- This piece closes the rear of a servo motor, guides the rotor's rear bearing and carries the encoder. 3,000 a year.
- Datum: the frame's rear face, plus toward the rear.
- Frame: 76 mm square with its corners cut back to 25.2 mm from the centre lines, where a key must pass from the rear to the motor's mounting screws; bore 68 mm; four M4 screws at (±21, ±33.5).
- Bearing 6201 (32 x 10 mm) from -8 to 2 mm. It must slide as the case warms. A wave washer behind it needs 1.5 mm and pushes with 60 N.
- Encoder base: spigot 20 mm across, 6 mm long, seated at 16 mm, clocked by a 2 mm dowel 12.5 mm below the axis and locked by two M3 set screws from the side and top.
- Encoder cover: bore 43.5 mm, seated at 6 mm, sealed by a 42 x 1 O-ring; three M3 screws at radius 28 mm, at 57, 123 and 270 degrees.
- Splashes from outside.

Spigots on both faces, a bearing hub and an encoder mount on one plate suit a die casting in A380, with 0.5 mm left on the turned faces and spigots, and at least 0.25 mm a side in the two bores.

The plate is 6 mm thick. Its front is cored out to leave 4 mm, but 7 mm ribs stay behind the three cover screws, so that their 6 mm threads have metal.

The bearing bore is 32.02 mm, which lets the outer ring slide. It runs on to 3.5 mm and leaves the wave washer its 1.5 mm. A 20 mm bore continues through the 30 mm mount, so the bearing and encoder share an axis.

The dowel hole sits midway in the mount's wall. The set screws enter at 13 mm, over the encoder's spigot.

The cover's register stands 4 mm high and has a groove 1.4 mm wide and 0.8 mm deep for the O-ring. A ring-shaped pocket separates it from the mount and keeps the casting's walls even.

The model, in CadQuery:

```python
"""Rear bracket."""

from math import cos, radians, sin, tan
import cadquery as cq

SLIP = 0.03  # a spigot is this much under its bore
FLOAT = 0.02
EDGE = 0.5  # lead-in chamfer
CORE_DRAFT = 2
CORE_R = 0.6
STOCK = 0.5  # on the machined faces of die castings
PITCH = {2: 0.4, 3: 0.5, 4: 0.7, 5: 0.8, 10: 1, 20: 1}  # M10 and M20 are fine threads
CLEAR = {2: 2.4, 3: 3.4, 4: 4.5, 5: 5.5}
B6201 = (12, 32, 10)
SMALL_STEP = 1.6
SMALL_W = 1.4
SQUARE = 76
TIE_X = 21
TIE_Y = 33.5
RELIEF_AT, RELIEF_R = 25.2, 8
BRACKET_T = 6
SPIGOT_H = 3
HUB_D, HUB_L, BRACKET_CORE_D, BRACKET_CORE_Z, BRACKET_RIB = 39, 8.5, 62, 2, 7
REAR_BEARING_Z, WAVE_GAP = -8, 1.5
REAR_SPIGOT_D, REAR_SPIGOT_H, REAR_CORE_D = 43.5, 4, 37
MOUNT_D, MOUNT_H, ENCODER_PILOT, MOUNT_SCREW_Z, MOUNT_SCREW_ANGLES = 30, 10, 20, 13, (0, 90)
DOWEL, DOWEL_AT = (2, 6), (0, -12.5)  # clocks the encoder
STATOR_D = 68
CAN_SCREW_R, CAN_SCREW_ANGLES, CAN_THREAD = 28, (57, 123, 270), 6  # the encoder cover's screws: radius, angles, thread depth


def polar(r, angle):
    return r * cos(radians(angle)), r * sin(radians(angle))


def corners(x, y):
    return [(x, y), (-x, y), (-x, -y), (x, -y)]


def turned(points):
    """A solid turned about z from (radius, z) points."""
    return cq.Workplane("XZ").polyline(points).close().revolve(360, (0, 0, 0), (0, 1, 0))


def drilled_depth(size, thread):
    return thread + 2.5 * PITCH[size]


def drill_point(d):
    return d / 2 / tan(radians(70))


def tapped_hole(size, thread):
    """A blind tapped hole that runs from z = 0 toward -z."""
    core, depth = size - PITCH[size], drilled_depth(size, thread)
    return turned([
        (0, -depth - drill_point(core)), (core / 2, -depth), (core / 2, -thread),
        (size / 2, -thread), (size / 2, 0), (0, 0),
    ])


def frame_outline():
    """The square, with four channels that let a key reach the mounting screws."""
    relief = SQUARE - 2 * RELIEF_AT
    return (
        cq.Sketch()
        .rect(SQUARE, SQUARE)
        .push(corners(SQUARE / 2, SQUARE / 2))
        .rect(relief, relief, mode="s")
        .reset()
        .vertices(cq.selectors.BoxSelector((-RELIEF_AT - 1, -RELIEF_AT - 1, -1), (RELIEF_AT + 1, RELIEF_AT + 1, 1)))
        .fillet(RELIEF_R)
        .reset()
    )


def sector_pockets(bore, d, rib, angles):
    """A ring of cored pockets with ribs between them."""
    ribs = [cq.Location(cq.Vector(*polar(d / 2, a), 0), cq.Vector(0, 0, 1), a) for a in angles]
    return (
        cq.Sketch()
        .circle(d / 2)
        .circle(bore / 2, mode="s")
        .push(ribs)
        .rect(d, rib, mode="s")
        .reset()
        .clean()
        .vertices(-cq.selectors.BoxSelector((-d, -0.01, -1), (d, 0.01, 1)))
        .fillet(2)
        .reset()
    )


TIES = corners(TIE_X, TIE_Y)
CAN_SCREWS = [polar(CAN_SCREW_R, a) for a in CAN_SCREW_ANGLES]
BRACKET_END = BRACKET_T + MOUNT_H
DRAFT = tan(radians(CORE_DRAFT))

frame = (
    cq.Workplane("XY", origin=(0, 0, -STOCK))
    .placeSketch(frame_outline())
    .extrude(BRACKET_T + STOCK, taper=1)
    .cut(cq.Workplane("XY").rect(2 * SQUARE, 2 * SQUARE).extrude(-2 * STOCK))
)

# spigots, bearing hub and encoder mount
hub_r, hub_z = HUB_D / 2, -SPIGOT_H - STOCK
front_r = (STATOR_D - SLIP) / 2
rear_r, rear_end = (REAR_SPIGOT_D - SLIP) / 2, BRACKET_T + REAR_SPIGOT_H
groove_r, groove_z = (REAR_SPIGOT_D - SMALL_STEP) / 2, BRACKET_T + 1
body = turned([
    (0, -HUB_L),
    (hub_r - (HUB_L + hub_z) * DRAFT, -HUB_L),
    (hub_r, hub_z),
    (hub_r + 1, hub_z),
    (hub_r + 1, -SPIGOT_H),
    (front_r - EDGE, -SPIGOT_H),
    (front_r, -SPIGOT_H + EDGE),
    (front_r, BRACKET_T),
    (rear_r, BRACKET_T),
    (rear_r, groove_z),
    (groove_r, groove_z),
    (groove_r, groove_z + SMALL_W),
    (rear_r, groove_z + SMALL_W),
    (rear_r, rear_end - EDGE),
    (rear_r - EDGE, rear_end),
    (REAR_CORE_D / 2 + REAR_SPIGOT_H * DRAFT, rear_end),
    (REAR_CORE_D / 2, BRACKET_T),
    (MOUNT_D / 2, BRACKET_T),
    (MOUNT_D / 2 - MOUNT_H * DRAFT, BRACKET_END),
    (0, BRACKET_END),
])
body = (
    body.edges("%CIRCLE")
    .filter(lambda e: abs(e.Center().z - BRACKET_T) < 0.01 and e.radius() < REAR_CORE_D / 2 + 0.01)
    .fillet(CORE_R)
)

pockets = (
    cq.Workplane("XY", origin=(0, 0, BRACKET_CORE_Z))
    .placeSketch(sector_pockets(HUB_D + 1, BRACKET_CORE_D, BRACKET_RIB, CAN_SCREW_ANGLES))
    .extrude(-BRACKET_CORE_Z - SPIGOT_H - STOCK, taper=-CORE_DRAFT)
    .faces(">Z")
    .edges()
    .fillet(CORE_R)
)

bearing_r, bearing_end = (B6201[1] + FLOAT) / 2, REAR_BEARING_Z + B6201[2] + WAVE_GAP
pilot_r = ENCODER_PILOT / 2
bore = turned([
    (0, -HUB_L),
    (bearing_r + EDGE, -HUB_L),
    (bearing_r, -HUB_L + EDGE),
    (bearing_r, bearing_end),
    (pilot_r + EDGE, bearing_end),
    (pilot_r, bearing_end + EDGE),
    (pilot_r, BRACKET_END - EDGE),
    (pilot_r + EDGE, BRACKET_END),
    (0, BRACKET_END),
])

bracket = frame.union(body).cut(pockets).cut(bore)
bracket = (
    bracket.copyWorkplane(cq.Workplane("XY", origin=(0, 0, BRACKET_T)))
    .pushPoints(TIES)
    .hole(CLEAR[4])
)
for x, y in CAN_SCREWS:
    bracket = bracket.cut(tapped_hole(3, CAN_THREAD).translate((x, y, BRACKET_T)))
bracket = (
    bracket.copyWorkplane(cq.Workplane("XY", origin=(0, 0, BRACKET_END)))
    .pushPoints([DOWEL_AT])
    .cboreHole(DOWEL[0] - 0.2, DOWEL[0], DOWEL[1] / 2, DOWEL[1] / 2 + 0.6)
)
for a in MOUNT_SCREW_ANGLES:
    plane = cq.Plane(origin=(0, 0, MOUNT_SCREW_Z), xDir=(0, 0, 1), normal=(*polar(1, a), 0))
    bracket = bracket.cut(cq.Workplane(plane).circle(3 / 2).extrude(MOUNT_D))

result = bracket
```
